A small servo motor in a robot's forearm drives the wrist by a toothed belt. This part holds the motor and lets a fitter tension the belt. Datum: the motor's axis, x along the belt; mm.

- Motor: 40 square, 0.7 kg, coming from behind. Centring spigot 30 diameter, 2.5 high. Two M4 screws on a 46 circle, at 45° and 225°, enter from the motor's side and reach 5 beyond its flange.
- Forearm: a cast opening 43.6 × 42.4 round the motor, with M3 threads at (±28, ±11) in a flat seat. They are reached from the belt's side.
- Belt: 327 mm loop, 3 mm pitch, at 114 mm centres; ±1 mm of adjustment along x.
- Working pull in the belt: 13 N, plus its pretension.
- No screw may stand out toward the pulley at the motor's own fixing.
- 200 a year, indoors under a cover.

Flat, with a few holes and a free outline: this is a laser-cut part. S235 is chosen because the motor's screws need a thread in the plate itself. They come from behind, and no nut may stand on the pulley's side. At 5 mm thick the plate gives them 5 mm of steel thread, all that the screws can use. The two M4 holes are tapped in a jig and the plate is zinc plated.

It spans the cast opening along x and measures 67 × 40 mm, with rounded ends that reach the four M3 threads. Each end has two slots 3.6 mm wide with 2 mm of travel along x. The motor therefore slides ±1 mm along the belt and can drift sideways by 0.3 mm at most.

The middle hole is 30.2 mm, 0.2 over the motor's spigot. That centres the motor closely enough for a belt whose length is set by hand anyway.

The model, in CadQuery:

```python
"""J5 motor plate."""

import math
import cadquery as cq


def circle_of(count, d, start=0):
    return [(d / 2 * math.cos(a), d / 2 * math.sin(a)) for a in (math.radians(start + 360 * k / count) for k in range(count))]


FRAME_40 = {"circle": 46, "screw": 4, "screws": 2, "spigot": 30}
T = 5
RING = [(-16, -16, 4), (16, -16, 4), (28, -11, 5.5), (28, 11, 5.5), (16, 16, 4), (-16, 16, 4), (-28, 11, 5.5), (-28, -11, 5.5)]
SLOTS = [(28, -11), (28, 11), (-28, 11), (-28, -11)]
SLOT_TRAVEL, SLOT_WIDTH = 2, 3.6


def tangents(ring):
    """For each circle of a ring: the points where the outline meets it, lies midway on it, and leaves it."""
    normals = []
    for (ax, az, ar), (bx, bz, br) in zip(ring, ring[1:] + ring[:1]):
        normals.append(math.atan2(bz - az, bx - ax) - math.acos((ar - br) / math.hypot(bx - ax, bz - az)))
    arcs = []
    for (x, z, r), come, go in zip(ring, normals[-1:] + normals, normals):
        turn = (go - come) % math.tau
        arcs.append([(x + r * math.cos(come + turn * t), z + r * math.sin(come + turn * t)) for t in (0, 0.5, 1)])
    return arcs


def outline(ring):
    """The closed wire of a ring in the XY plane."""
    arcs = tangents(ring)
    wire = cq.Workplane("XY").moveTo(*arcs[-1][2])
    for start, middle, end in arcs:
        wire = wire.lineTo(*start).threePointArc(middle, end)
    return wire.close()


def motor_holes(frame):
    return circle_of(frame["screws"], frame["circle"], 45)


result = (
    outline(RING)
    .moveTo(0, 0)
    .circle(FRAME_40["spigot"] / 2 + 0.1)
    .pushPoints(SLOTS)
    .slot2D(SLOT_TRAVEL + SLOT_WIDTH, SLOT_WIDTH)
    .pushPoints(motor_holes(FRAME_40))
    .circle(FRAME_40["screw"] / 2)
    .extrude(T)
)
```
